A motor-driven lifter inside a balance needs a fixed frame for its pivots, cams and gear motor. Datum: the chassis's top face, directly below the middle of the calibration weight; y rearward, mm.

- Chassis screws: two M3 at (±18, -11).
- Lifter: 68 wide, on 3 mm pins at y = -45, z = 24. Lowered, its arms reach down to z = 4.5, at y = 3.
- Cams: 5 mm journals at y = 30, z = 24, running 0.5 from the frame's inner faces.
- Gear motor outside the left end, shaft on the cam axis, held by two M1.6 screws 9 apart, level with it.
- Weight: axis at z = 25, sinking 2.4. It is dropped in from above and must never touch the frame. Its necks, 12 across, run from x = ±30.9 to ±40; beyond them, and within x = ±22, it is 34 across.
- The cell ends at y = -19. Its hooks, within x = ±29, reach down to z = 6.
- A circuit board starts at y = 13, top at z = 5.6, with parts on it.
- Load 20 N, from weight and springs.
- 4,000 a year.

Pivots and cams must keep their distance and stay parallel, so one bent U holds them all. It is 3 mm stainless 304, laser-cut and folded; 4,000 a year would not repay a stamping tool. The cam bores are reamed after bending, to be in line.

- **Floor:** only 28 mm long, between cell and board. At 3 mm thick it stays 3 mm under the hooks, and 2.6 mm under the weight when that is down.
- **Cheeks:** 69 mm apart inside, which gives the lifter 0.5 mm each side, except in the bends. These curve inward below z = 6, and at z = 4.5 they leave the lowered arms only 0.1 mm, so an arm that drifts sideways rubs or jams there. The lifter's designer is therefore asked to raise the arms' lower edges by 2 mm. Lowered, they then reach z = 6.5, which is 0.5 mm above the bends, and the bracket keeps its inside radius of 3 mm. To clear the arms without that, the radius would have to be 1.5 mm, half the sheet's thickness and tighter than a usual fold. The cheeks reach forward beside the cell, and backward over the board at z = 15, leaving room for its parts.
- **Slots:** open at the top, so the weight drops in. They are 14.4 mm wide, 1.2 mm clear of each side of the neck, and 2.2 mm is left below it when the weight is down. The cheeks' outer faces stay 2.5 mm from the thick ends.
- **Motor screws:** countersunk from inside, because a cam turns 0.5 mm from that face.

CAD program (CadQuery, mm):

```python
"""Lifter bracket. Its cheeks carry the lifter and both cams, and pass the weight's necks without touching them; the left one holds the motor.
The brief's datum is at (0, 53, 17) here; the axes point the same way."""

import cadquery as cq

M3_CLEAR = 3.4


def both(x, y):
    return [(-x, y), (x, y)]


WEIGHT_Y = 53
WEIGHT_Z = 42
WEIGHT_DROP = 2.4
ARM_NECK = 12
BRACKET_T = 3
BRACKET_HALF = 37.5
ARM_PIVOT = (8, 41)
PIN_D = 3
CAM_AT = (83, 41)
JOURNAL_D = 5
MOTOR_SCREW_PITCH = 9
MOTOR_HOLE = 1.8
MOTOR_SINK = 3.2
BRACKET_FLOOR, BRACKET_SCREWS, GUIDE_AIR = (37, 65), both(18, 42), 1.2
CHASSIS_Z = 13
CHASSIS_T = 4
CHASSIS_TOP = CHASSIS_Z + CHASSIS_T


def outline(points):
    """A sketch through points (x, y); a third number rounds that corner."""
    corners = [p[:2] for p in points]
    sketch = cq.Sketch().polygon(corners + corners[:1])
    for x, y, radius in (p for p in points if len(p) == 3):
        sketch = sketch.vertices(cq.selectors.NearestToPointSelector((x, y, 0))).fillet(radius).reset()
    return sketch


def mirrored(half):
    return half + [(-x, *rest) for x, *rest in reversed(half)]


def channel(half, z_web, z_tip, t):
    """The section of a sheet bent to a U, at an inside radius of one thickness."""
    return outline(mirrored([(half, z_web, 2 * t), (half, z_tip), (half - t, z_tip), (half - t, z_web + t, t)]))


(front, back), slot, top = BRACKET_FLOOR, ARM_NECK / 2 + GUIDE_AIR, WEIGHT_Z + 6
low, (y, z) = WEIGHT_Z - WEIGHT_DROP - slot - 1, CAM_AT

side = (
    cq.Workplane("YZ")
    .placeSketch(outline([
        (front, CHASSIS_TOP), (back, CHASSIS_TOP), (back, z - 9, 3), (y + 10, z - 9, 3), (y + 10, top, 3),
        (WEIGHT_Y + slot, top, 2), (WEIGHT_Y + slot, low, 6), (WEIGHT_Y - slot, low, 6), (WEIGHT_Y - slot, top, 2),
        (ARM_PIVOT[0] - 7, top, 3), (ARM_PIVOT[0] - 7, z - 7, 3), (front, CHASSIS_TOP + 10, 3),
    ]))
    .extrude(BRACKET_HALF, both=True)
)

bracket = (
    cq.Workplane("XZ")
    .placeSketch(channel(BRACKET_HALF, CHASSIS_TOP, top + 2, BRACKET_T))
    .extrude(-y - 10)
    .intersect(side)
)

# lifter pivot and cam journals, through both cheeks
bracket = (
    bracket.copyWorkplane(cq.Workplane("YZ", origin=(BRACKET_HALF, 0, 0)))
    .pushPoints([ARM_PIVOT])
    .hole(PIN_D + 0.3)
    .pushPoints([CAM_AT])
    .hole(JOURNAL_D)
)

# motor screws, sunk into the inside of the left cheek
bracket = (
    bracket.copyWorkplane(cq.Workplane("YZ", origin=(BRACKET_T - BRACKET_HALF, *CAM_AT)))
    .rarray(MOTOR_SCREW_PITCH, 1, 2, 1)
    .cskHole(MOTOR_HOLE, MOTOR_SINK, 90)
)

# screws to the chassis
bracket = (
    bracket.copyWorkplane(cq.Workplane("XY", origin=(0, 0, top)))
    .pushPoints(BRACKET_SCREWS)
    .hole(M3_CLEAR)
)

result = bracket
```
